- Role: turns with a robot's waist yaw drive, and carries the tilting upper body.
- Datum: centre of the drive's flange face; x forward, z up.
- Flange: 22 mm pilot, six M5 threads and two 5 mm dowels on a 38 mm circle.
- Above it a cross block, 59 mm wide, tilts about a sideways axis at z = 43. It needs a 14 mm bush on each side, 6 mm long plus a 1 mm flange outside.
- Two rods tilt the body. Their lower balls are at x = -44, y = ±59, z = 29; each is 12 mm wide, with a 5 mm bore running fore and aft.
- Cable plugs of 15 × 5.2 mm pass up the middle.
- Loads: 120 N m of yaw, 1,090 N a rod, and an estimated 2.9 kN a bush.
- 500 a year.

Everything that the waist carries meets here, so I make one milled piece of 7075-T6 with no joints between bushes, rod seats and flange.

The body is a disc of 53 mm radius and 18 mm depth. A ring 12 mm deep is milled out from below, which leaves a 6 mm top and a 4 mm rim: depth for stiffness without a solid disc's weight.

Two lugs, 6 mm thick to match the bushes, stand at y = ±30. A 1 mm chamfer under the bush's flange leaves 5 mm of seat, so the bush load presses on them at 2,900 / (14 × 5) = 41 MPa.

Two rear ears reach out to the rods. Each ball sits in a fork with a 12.2 mm slot, so its pin is held on both sides. In the pin's 4.5 mm end that gives 545 / 15.9 = 34 MPa in shear.

The M5 heads sit in wells on 8 mm of metal, and the 22 mm bore lets the plugs through.

The part in CadQuery (millimetres):

```python
"""Waist platform."""

import math
import cadquery as cq

CROSS_RISE = 43
CLEARANCE = {2: 2.2, 2.5: 2.9, 3: 3.4, 4: 4.5, 5: 5.5}
COUNTERBORE = {2.5: 5.2, 3: 6.2, 4: 8.2, 5: 9.2}
LEAD_IN = 0.4
BUSH_D = 14
BUSH_WALL = 1
FLANGE_ANGLES = (30, 90, 150, 210, 270, 330)
FLANGE_R = 19
FLANGE_M = 5
GRIP = 4  # of a link under the flange screws
PILOT = 22
DOWEL = 5
DOWEL_ANGLES = (120, 300)
HUB_R = 27
CRANK_T = 5
PLATFORM_R = 53
PLATFORM_T = 18
LUG_R = 15
LUG_T = 6
PITCH_LUG_Y = 30
ANCHOR_Y = 59
ANCHOR_DROP = 14
WAIST_CRANK = 44
PIN_D = 5
PIN_TIP = 4.5
PIN_NEAR = 3.3
PIN_FAR = 15.5
PIN_THROUGH = PIN_FAR + CRANK_T
WAIST_EYE_R = 5.5


def polar(r, angle, centre=(0, 0)):
    return centre[0] + r * math.cos(math.radians(angle)), centre[1] + r * math.sin(math.radians(angle))


def belt(circles):
    """The outline of a band drawn anticlockwise round circles (x, y, r)."""
    runs = []
    for (xa, ya, ra), (xb, yb, rb) in zip(circles, circles[1:] + circles[:1]):
        span = math.hypot(xb - xa, yb - ya)
        out = math.degrees(math.atan2(yb - ya, xb - xa) - math.acos((ra - rb) / span))
        runs.append((polar(ra, out, (xa, ya)), polar(rb, out, (xb, yb))))
    outline = cq.Workplane("XY").moveTo(*runs[0][0])
    for (_, end), (onward, _) in zip(runs, runs[1:] + runs[:1]):
        outline = outline.lineTo(*end).tangentArcPoint(onward, relative=False)
    return outline.close()


# Where the heads of the waist rods' lower pins bear on their forks
rear = -WAIST_CRANK - (PIN_NEAR + PIN_FAR) / 2
anchor_z = CROSS_RISE - ANCHOR_DROP
r = WAIST_EYE_R

# Plate, hollowed from below round its hub
ear = [(rear + PIN_THROUGH, ANCHOR_Y, 8), (rear + 2, ANCHOR_Y + r - 2, 3)]
platform = belt([(0, 0, PLATFORM_R), *ear, *[(x, -y, radius) for x, y, radius in ear[::-1]]]).extrude(PLATFORM_T)
platform = platform.cut(cq.Workplane("XY").circle(PLATFORM_R - 4).circle(HUB_R).extrude(PLATFORM_T - 6))

# Pitch lugs; the chamfer clears the bend under the bush's flange
lug = (
    cq.Workplane("XZ", origin=(0, PITCH_LUG_Y + LUG_T, 0))
    .moveTo(-LUG_R, PLATFORM_T)
    .lineTo(LUG_R, PLATFORM_T)
    .lineTo(LUG_R, CROSS_RISE)
    .threePointArc((0, CROSS_RISE + LUG_R), (-LUG_R, CROSS_RISE))
    .close()
    .extrude(LUG_T)
    .copyWorkplane(cq.Workplane("ZX", origin=(0, PITCH_LUG_Y + LUG_T, CROSS_RISE)))
    .cskHole(BUSH_D, BUSH_D + 2 * BUSH_WALL, 90)
)
platform = platform.union(lug).union(lug.mirror("XZ"))

# Forks of the waist rods
for side in (1, -1):
    for start, end in ((0, PIN_NEAR), (PIN_FAR, PIN_THROUGH)):
        cheek = (
            cq.Workplane("XY", origin=(rear + (start + end) / 2, side * ANCHOR_Y, PLATFORM_T))
            .rect(end - start, 2 * r)
            .extrude(anchor_z + r - PLATFORM_T)
            .edges("|Z")
            .fillet(1)
        )
        platform = platform.union(cheek)

pin_heads = cq.Workplane("ZY", origin=(rear, 0, anchor_z))
anchors = [(0, ANCHOR_Y), (0, -ANCHOR_Y)]
platform = (
    platform.copyWorkplane(pin_heads)
    .pushPoints(anchors)
    .cskHole(PIN_D, PIN_D + 2 * LEAD_IN, 90, PIN_NEAR)
    .copyWorkplane(pin_heads)
    .pushPoints(anchors)
    .hole(PIN_TIP, PIN_THROUGH)
)

# Pilot bore, dowel holes and screw holes for the drive's flange
top = cq.Workplane("XY", origin=(0, 0, PLATFORM_T))
platform = (
    platform.copyWorkplane(cq.Workplane("YX"))
    .cskHole(PILOT, PILOT + 2 * LEAD_IN, 90)
    .copyWorkplane(top)
    .pushPoints([polar(FLANGE_R, a) for a in DOWEL_ANGLES])
    .hole(DOWEL)
    .copyWorkplane(top)
    .pushPoints([polar(FLANGE_R, a) for a in FLANGE_ANGLES])
    .cboreHole(CLEARANCE[FLANGE_M], COUNTERBORE[FLANGE_M], PLATFORM_T - 2 * GRIP)
)

result = platform
```
